Needed: the pipe that wets the glass in front of a 1,090 mm long roller brush. 200 a year.

Water arrives at up to 10 bar and 15 l/min, through an aluminium stub that stands upright on the pipe at mid-length, with a 13.9 mm foot that enters the pipe. It leaves by bought brass flat-jet nozzles with a G1/8 male thread, 6 mm long, that pass 1 l/min each at 3 bar. They should point forward, 45 degrees from straight down.

The pipe lies under the front edge of an aluminium hood and is joined to it. At each end stands an aluminium side plate, 1,106 mm apart between their inner faces. The plates are to close the pipe; each offers a round of 30 mm there. Outdoors, with hard water at times.

The hood, the plates and the stub are aluminium and the joints must be tight at 10 bar, so the pipe is 6063 tube to be welded in: sawn to 1,106 mm, then drilled and tapped in a jig.

The thread decides the wall, not the pressure. At 10 bar a 25 mm tube with a 15 mm bore sees about 2 MPa. But G1/8 has a pitch of 0.907 mm, and 5 mm of wall gives four full turns, even where the hole cuts the pipe's curve, without welding on a boss for every nozzle. The 25 mm outside leaves a 2.5 mm step on the 30 mm end rounds, where the closing weld lies.

Six nozzles at 200 mm pitch put the outer ones 45 mm inside the brush's ends. At 10 bar they pass 6 x √(10/3) = 11 l/min, within the supply. A single 14 mm hole in the crown, at mid-length, takes the inlet stub.

The nozzles must change before they are ordered. Wet brass corrodes the aluminium thread it sits in, and the pipe, once welded in, can't be replaced alone. Acetal nozzles with the same thread and flow, rated for 10 bar, avoid this. G1/8 is a parallel thread and the round pipe has no flat for a washer, so each nozzle goes in with thread sealing cord.

The model, in build123d:

```python
"""Spray pipe."""

from math import cos, radians, sin
from build123d import *

G18 = (9.728, 0.907)
HOOD_L = 1106
PIPE_D, PIPE_WALL = 25, 5  # the spray pipe under the hood's edge
NOZZLE_Y, NOZZLE_ANGLE = [200 * k - 500 for k in range(6)], 45  # ahead of straight down
INLET_FOOT = 14
UP = (0, 0, 1)
ON_BASE = (Align.CENTER, Align.CENTER, Align.MIN)


def place(at, z_dir=UP, x_dir=None):
    """The place of a piece whose z axis points along z_dir."""
    return Plane(at, x_dir=x_dir or ((0, 1, 0) if abs(z_dir[0]) > 0.99 else (1, 0, 0)), z_dir=z_dir).location


NOZZLE_WAY = (-sin(radians(NOZZLE_ANGLE)), 0, -cos(radians(NOZZLE_ANGLE)))

with BuildPart() as pipe:
    with BuildSketch(Plane.XZ):
        Circle(PIPE_D / 2)
        Circle(PIPE_D / 2 - PIPE_WALL, mode=Mode.SUBTRACT)
    extrude(amount=HOOD_L / 2, both=True)
    Cylinder(INLET_FOOT / 2, PIPE_D, align=ON_BASE, mode=Mode.SUBTRACT)
    with Locations(*[place((0, y, 0), NOZZLE_WAY, (0, 1, 0)) for y in NOZZLE_Y]):
        Cylinder(G18[0] / 2, PIPE_D, align=ON_BASE, mode=Mode.SUBTRACT)

result = pipe.part
```
